- Holds a small drone's camera and lets a finger tilt it from straight ahead to straight down.
- Datum: tilt axis along Y; X forward, Z up, at 0° tilt.
- Camera: head 6.5 × 6.5 mm from x = −0.8 to 1.2; barrel 5.6 mm diameter to x = 4.8; flat lead at the back.
- The drone's nose has a spherical opening of 6.0 mm radius about the datum, between cheeks at y = ±5.5. It should stay filled at every tilt.
- Each cheek has a 3.2 mm slot, open upward; room ends at y = ±8.0. Stops above the slots end at z = 1.7.
- An O-ring, 3 mm bore and 1 mm thick, gives friction at each cheek.
- From |y| = 3.5 outward, ledges fill the space below the plane z = x, beyond the opening.
- Free room: 8.8 mm behind, 7.5 mm above.
- 0.11 N m against either end of travel.
- 10,000 a year; drops in from above.

The nose should stay closed at every angle, so the cradle is a ball of 5.7 mm radius in the 6.0 mm opening. It is moulded in ABS, which takes glue well for the camera. One slide forms the camera's pocket from behind.

The pocket is 6.8 mm square, with 0.15 mm for glue on each side. The lens stands 0.3 mm proud of a flat on the ball.

Journals of 3.0 mm turn in the 3.2 mm slots. The ball's ends are flat at y = ±4.7, which leaves 0.8 mm to each cheek and squeezes the O-rings by 20%. Chamfered journal ends let the rings slide on.

Behind the ball stands a square-cornered key at each end, with the flat lead running between them. Its flanks are 90° apart. The lower one meets the sloping ledge at 0°, and the upper one meets it at 90°. At about 6 mm radius, 0.11 N m gives 18 N over both keys, to be tested.

The model, in build123d:

```python
"""Camera cradle. The camera's ball about its pivot; the lens looks along +X."""

import math
from build123d import *

FINE_DRAFT = 0.6
BALL_R = 5.7
BALL_Y = 4.7
BALL_BACK = 1.5
JOURNAL_D = 3.0
JOURNAL_END = 7.7
JOURNAL_CHAMFER = 0.5
KEY_L = 4.9
CAMERA_W = 6.5
CAMERA_SEAT = 1.2
CAMERA_FRONT = 4.8
BARREL_D = 5.6
GLUE_LINE = 0.15


def lean(height, angle=FINE_DRAFT):
    """How far a drafted face moves sideways over this height."""
    return height * math.tan(math.radians(angle))


def outline(points):
    """A polygon; a third number rounds that corner."""
    with BuildSketch() as sketch:
        Polygon(*[p[:2] for p in points], align=None)
        for x, y, radius in (p for p in points if len(p) > 2):
            fillet(sketch.vertices().sort_by_distance((x, y, 0))[0], radius)
    return sketch.sketch


def rectangle(x0, x1, y0, y1, radius=0):
    return outline([p + (radius,) * bool(radius) for p in ((x0, y0), (x1, y0), (x1, y1), (x0, y1))])


def prism(sketch, z0, z1, angle=0.0):
    """The sketch drawn from z0 to z1; with a draft angle it narrows toward z1."""
    with BuildPart() as part:
        extrude(Plane.XY.offset(z0) * sketch, abs(z1 - z0), dir=(0, 0, z1 - z0))
        if angle:
            draft(part.faces() - part.faces().filter_by(Plane.XY), Plane((0, 0, z0), z_dir=(0, 0, z1 - z0)), angle)
    return part.part


def slab(points, y0, y1):
    """A side profile (x, z) drawn from y0 to y1."""
    with BuildPart() as part:
        with BuildSketch(Plane.XZ.offset(-y0)):
            add(outline(points))
        extrude(amount=y0 - y1)
    return part.part


def beam_x(points, x0, x1):
    """A cross section (y, z) drawn from x0 to x1."""
    return Rot(Z=90) * slab(points, -x1, -x0)


def turned(points, start=0, end=360):
    """A profile (r, z) turned about Z from one angle to the other."""
    with BuildPart() as part:
        with BuildSketch(Plane.XZ.rotated((0, 0, start))):
            add(outline(points))
        revolve(axis=Axis.Z, revolution_arc=end - start)
    return part.part


def camera_seat(reach=10):
    """The pocket for the camera's head, open toward the back, and the bore for its barrel."""
    half, bore = CAMERA_W / 2 + GLUE_LINE, BARREL_D / 2 + GLUE_LINE
    with BuildPart() as seat:
        add(prism(rectangle(-half, half, -half, half, 0.4), CAMERA_SEAT, -BALL_BACK, -FINE_DRAFT))
        add(prism(rectangle(-7, 7, -half - 0.05, half + 0.05), -BALL_BACK, -reach, -FINE_DRAFT))
        add(turned([(0, CAMERA_SEAT), (bore + lean(BALL_R), CAMERA_SEAT), (bore, BALL_R), (0, BALL_R)]))
    return Rot(Y=90) * seat.part


r, end = JOURNAL_D / 2, JOURNAL_END - JOURNAL_CHAMFER
tip, edge, face = r - 0.6 * JOURNAL_CHAMFER, BALL_Y - lean(8), CAMERA_FRONT - 0.3
with BuildPart() as cradle:
    Sphere(BALL_R, rotation=(0, 90, 0))
    split(bisect_by=Plane.YZ.offset(-BALL_BACK))
    key = [(-1, 1), (-KEY_L, KEY_L), (-KEY_L - 0.6, KEY_L - 0.7)]
    add(slab([*key, (-KEY_L - 0.7, 0), *[(x, -z) for x, z in key[::-1]]], -BALL_Y - 1, BALL_Y + 1))
    add(beam_x([(BALL_Y, 0), (edge, 8), (-edge, 8), (-BALL_Y, 0), (-edge, -8), (edge, -8)], -8, 8), mode=Mode.INTERSECT)  # flat ends, with draft
    add(slab([(face, 0), (face - lean(8), 8), (8, 8), (8, -8), (face - lean(8), -8)], -8, 8), mode=Mode.SUBTRACT)  # and a flat round the lens
    add(Rot(X=90) * turned([(0, -JOURNAL_END), (tip, -JOURNAL_END), (r, -end), (r, end), (tip, JOURNAL_END), (0, JOURNAL_END)]))  # the friction rings slide on over the chamfers
    add(camera_seat(), mode=Mode.SUBTRACT)

result = cradle.part
```
